Before a pump is started, its owner opens a port, fills the casing with water and closes it again. This is the stopper for that port. The datum is the port's flat outer face.
- Port: a 26 mm round boss, threaded G3/8 (16.66 mm × 1.337 mm) and 14 mm deep in all.
- Seal pocket at its mouth: 21.7 mm diameter, 1.5 mm deep.
- Seal: an O-ring of 16 × 2 mm, which should stay on the stopper when it is taken out.
- Pressure: 10 bar behind the seal, about 370 N.
- It is worked with an ordinary spanner, many times over the years.
- Clean water to 60 °C, wet surroundings. 20,000 a year.

The spanner decides the stock: hexagon bar in 304, 24 mm across flats, turned down for the shank. That leaves a head 6 mm high without any milling. The head is wider than the 21.7 mm pocket, so it stops metal to metal on the boss and the O-ring cannot be overtightened. In the 1.5 mm pocket the 2 mm cord is squeezed by about a quarter.

Directly under the head is a 16.66 mm collar. The 16 mm ring is stretched on it and comes away with the plug. A relief 2.5 mm long separates collar and thread, giving the threading tool room to run out.

The thread fills the remaining 10 mm, about seven turns, which is ample for 370 N. The shank ends level with the port, with a 1 mm chamfer to start it.

CAD program (build123d, mm):

```python
"""Fill plug."""

from build123d import *

FILL = dict(name="G3/8", d=16.66, pitch=1.337, boss=26, spigot=23, top=80, length=14, hexagon=24, angle=45)  # ISO 228
PLUG_HEAD, PLUG_NECK, RING_SEAT = 6, 2.5, 1.5


def section(*points, radius=0):
    """A half section of (radius, z) corners, to be revolved."""
    face = Face(Wire.make_polygon([(r, 0, z) for r, z in points]))
    return face.fillet_2d(radius, [v for v in face.vertices() if v.X > 0]) if radius else face


def plug_shank(port):
    """Thread, relief, and a collar on which the O-ring is stretched."""
    r, root, tip, relief = port["d"] / 2, port["d"] / 2 - 1, -port["length"], -RING_SEAT - PLUG_NECK
    return [(root, tip), (r, tip + 1), (r, relief), (root, relief), (root, -RING_SEAT), (r, -RING_SEAT), (r, 0)]


port = FILL

with BuildPart() as part:
    with BuildSketch():
        RegularPolygon(port["hexagon"] / 2, 6, major_radius=False)
    extrude(amount=PLUG_HEAD)
    revolve(section((0, -port["length"]), *plug_shank(port), (0, 0)), Axis.Z)

result = part.part
```
